In a motor's holding brake, springs squeeze a lined disc between two flat ground steel plates. The lining goes on a finished steel carrier, 111 mm across and 3 mm thick, with twelve 3.5 mm holes on a 101 mm circle; the lined disc must be 6 mm thick and its faces parallel, since the brake's air gap is only 0.2 mm. The springs press with 1,440 N when new and 1,350 N when worn. The brake has to hold 28 N m even if friction falls to 0.21, at up to 120 °C. The inner screw holes in one plate reach out to a diameter of 86 mm, and spacers stand outside 117 mm. 3,000 discs are lined each year.

Torque grows with radius, so the lining belongs as far out as the spacers allow: 114 mm outside and 96 mm inside, a mean radius of 52.5 mm. With worn springs and a friction of 0.21 the two faces hold 2 × 0.21 × 1,350 × 0.0525 = 30 N m. The track also stays clear of the screw holes. New springs press it with 1,440 / 2,970 = 0.5 MPa, which is gentle.

Two separate rings would be held by glue alone, at up to 120 °C. I hot-press a bakelite friction compound round the carrier in one piece instead. It wraps the rim by 1.5 mm and runs through the twelve holes, so both faces are keyed to each other and to the steel.

Pressing alone does not give parallel faces. The lining is moulded with stock and then faced on both sides to 6 mm, which leaves 1.5 mm on each side of the carrier.

CAD program (FreeCAD, mm):

```python
"""Brake lining. Hot-pressed round the carrier's rim and through its holes, then faced on both sides to one thickness."""

import math

import FreeCAD as App
import Part
from FreeCAD import Vector

DISC_T = 6
DISC_D, LINING_ID, CARRIER_D, CARRIER_T = 114, 96, 111, 3
LINING_T = (DISC_T - CARRIER_T) / 2
BOND_PCD, BOND_HOLE, BOND_HOLES = 101, 3.5, 12  # the lining is pressed through these


def polar(radius, angle):
    return radius * math.cos(math.radians(angle)), radius * math.sin(math.radians(angle))


def circle_of(diameter, count):
    return [polar(diameter / 2, 360 * k / count) for k in range(count)]


def at(points, z):
    return [Vector(x, y, z) for x, y in points]


stock = 0

base, height = Vector(0, 0, -stock), DISC_T + 2 * stock
lining = Part.makeCylinder(DISC_D / 2, height, base).cut(Part.makeCylinder(LINING_ID / 2, height, base))
lining = lining.cut(Part.makeCylinder(CARRIER_D / 2, CARRIER_T, Vector(0, 0, LINING_T)))
bonds = [Part.makeCylinder(BOND_HOLE / 2, CARRIER_T, p) for p in at(circle_of(BOND_PCD, BOND_HOLES), LINING_T)]
lining = lining.multiFuse(bonds).removeSplitter()

result = lining
Part.show(result)
```
